Each row of balls in a pump bearing needs a separator that keeps the balls apart and rides on them alone. Measure from the plane of the ball centres, positive toward the bearing's near face at +11.0 mm.

- Twelve balls, 17.463 mm in diameter, on an 83 mm circle.
- Inner ring: 75 mm shoulder from +7.8 mm to the face.
- Outer ring: 96.5 mm land from +6.0 to +7.5 mm. Behind it lies the raceway, of 9.08 mm radius, centred on an 82.45 mm circle at +0.2 mm.
- It must touch neither ring, nor come off its balls in service.
- Assembly: it enters the outer ring from the near face. The balls then follow from the bore, one by one, before the inner ring.
- Until the inner ring is in, it must keep balls of 0.2 N each from dropping into the bore.
- It turns at about 1,210 r/min in oil and carries no bearing load.

100,000 are needed a year.

With no bearing load to carry and only 4.0 mm between balls, thin sheet suits: 0.8 mm DC01, blanked, drawn, pierced, trimmed and struck to size. Folds have a 0.8 mm inside radius, except 0.4 mm at the collar's lip, and pocket feet and claws 1 degree of draft.

A collar, 77.6 mm inside at the ball centres, has windows a few tenths of a millimetre narrower than a ball. Balls snap in from the bore and stay. The flange arches over each ball in a 17.663 mm pocket, giving 0.2 mm of play, and dips to a flat bridge between balls.

Each bridge turns down into a claw ending at -6 mm. Neighbouring tips are 10 mm apart. At their distance from the axis the ball is about 14 mm wide, level with its centre, so once the inner ring is in, the cage cannot lift off.

The 76 mm lip clears the inner shoulder by 0.5 mm. The claws pass the outer land with nearly 1 mm a side and clear the raceway by 0.4 mm.

The part in build123d (millimetres):

```python
"""Cage. A collar with a wavy flange, which arches over each ball and ends in a claw between each two."""

from math import cos, radians, tan
from build123d import *

OUTSIDE = 110
BALL = 17.463  # 11/16 inch, ISO 3290
BALLS = 12  # in a row
PITCH = 83
SHEET = 0.8
BEND = SHEET  # inside radius of every fold at the pockets, bridges and claws
POCKET = BALL + 0.2
DRAFT = 1  # degrees, on the pockets' feet and the claws
COLLAR = 77.6  # inside, level with the ball centres; its windows, 0.3 narrower than the balls, keep them out of the bore
COLLAR_TAPER = 2  # degrees
COLLAR_TOP = 9.8
COLLAR_BEND = 0.4
LIP = 76
BAND = 85.5  # across the pockets' crowns
SCALLOP = 60  # radius of the rim over each ball
RELIEF = 0.5  # radius of the notch between pocket and claw
BRIDGE = 94.5  # across the bridges
DROP = 2.8  # to the underside of the bridges
CLAW = 6  # each bridge turns down into a claw, which reaches 1.8 behind its two balls and locks the cage on
CLAW_GAP = 10  # between the tips of two claws
FOLD = BRIDGE / 2 - SHEET - BEND  # radius at which the bridges turn down
POCKET_END = FOLD - RELIEF  # radius at which the pockets' walls end
STANDING = (Align.CENTER, Align.CENTER, Align.MIN)


def cage_form(skin):
    """All that lies under the cage's lower face (skin 0) or upper face (skin SHEET), before it is trimmed."""
    taper, draft = radians(COLLAR_TAPER), radians(DRAFT)
    collar, top = COLLAR / 2 + skin / cos(taper), COLLAR_TOP - SHEET + skin
    radius, foot, bridge = POCKET / 2 + skin, BALL / 2, skin - DROP
    with BuildPart() as pocket:
        with BuildSketch(Plane.XZ):
            with BuildLine():
                dome = CenterArc((0, 0), radius, 90, DRAFT - 90)
                Polyline(dome @ 1, (radius / cos(draft) + foot * tan(draft), -foot), (0, -foot), dome @ 0)
            make_face()
        revolve(axis=Axis.Z)
    with BuildPart() as seats:
        with PolarLocations(PITCH / 2, BALLS):
            Sphere(POCKET / 2, rotation=(0, 0, 180))
        Cylinder(POCKET_END, 2 * BALL, mode=Mode.SUBTRACT)
    with BuildPart() as form:
        # Collar, bridges and pockets, with all their folds rounded
        with Locations((0, 0, -foot)):
            Cone(collar + foot * tan(taper), collar - top * tan(taper), foot + top, align=STANDING)
            fillet(form.edges().group_by(Axis.Z)[-1], COLLAR_BEND + skin)
            Cylinder(OUTSIDE / 2, foot + bridge, align=STANDING)
        with PolarLocations(PITCH / 2, BALLS):
            add(pocket.part)
        feet = form.edges().filter_by_position(Axis.Z, bridge - 0.01, bridge + 0.01).sort_by(Edge.length)[:-1]
        fillet([*form.edges().filter_by(GeomType.BSPLINE), *feet], BEND + SHEET - skin)
        # Beyond the pockets the rim turns down, and the balls' seats part it into claws
        with BuildSketch(Plane.XZ):
            with BuildLine():
                fold = CenterArc((FOLD, -DROP - BEND), BEND + skin, 90, DRAFT - 90)
                tip = PolarLine(fold @ 1, foot, DRAFT - 90) @ 1
                Polyline(tip, (0, tip.Y), (0, BALL), (POCKET_END, BALL), (POCKET_END, bridge), fold @ 0)
            make_face()
        revolve(axis=Axis.Z, mode=Mode.INTERSECT)
        add(seats.part, mode=Mode.SUBTRACT)
    return form.part


upper, lower = cage_form(SHEET), cage_form(0)
with BuildSketch() as notch:
    with Locations((BAND / 2 + SCALLOP, 0)):
        Circle(SCALLOP)
    Circle(FOLD, mode=Mode.INTERSECT)
    fillet([v for v in notch.vertices() if abs(v.Y) > CLAW_GAP / 2], RELIEF)
    with Locations((POCKET_END, 0)):
        Rectangle(BALL, CLAW_GAP, align=(Align.MIN, Align.CENTER))
with BuildPart() as cage:
    add(upper)
    add(lower, mode=Mode.SUBTRACT)
    with BuildSketch(Plane.XY.offset(-CLAW)):
        Circle(OUTSIDE / 2)
        Circle(LIP / 2, mode=Mode.SUBTRACT)
        with PolarLocations(0, BALLS):
            add(notch.sketch, mode=Mode.SUBTRACT)
    extrude(amount=2 * BALL, mode=Mode.INTERSECT)

result = cage.part
```
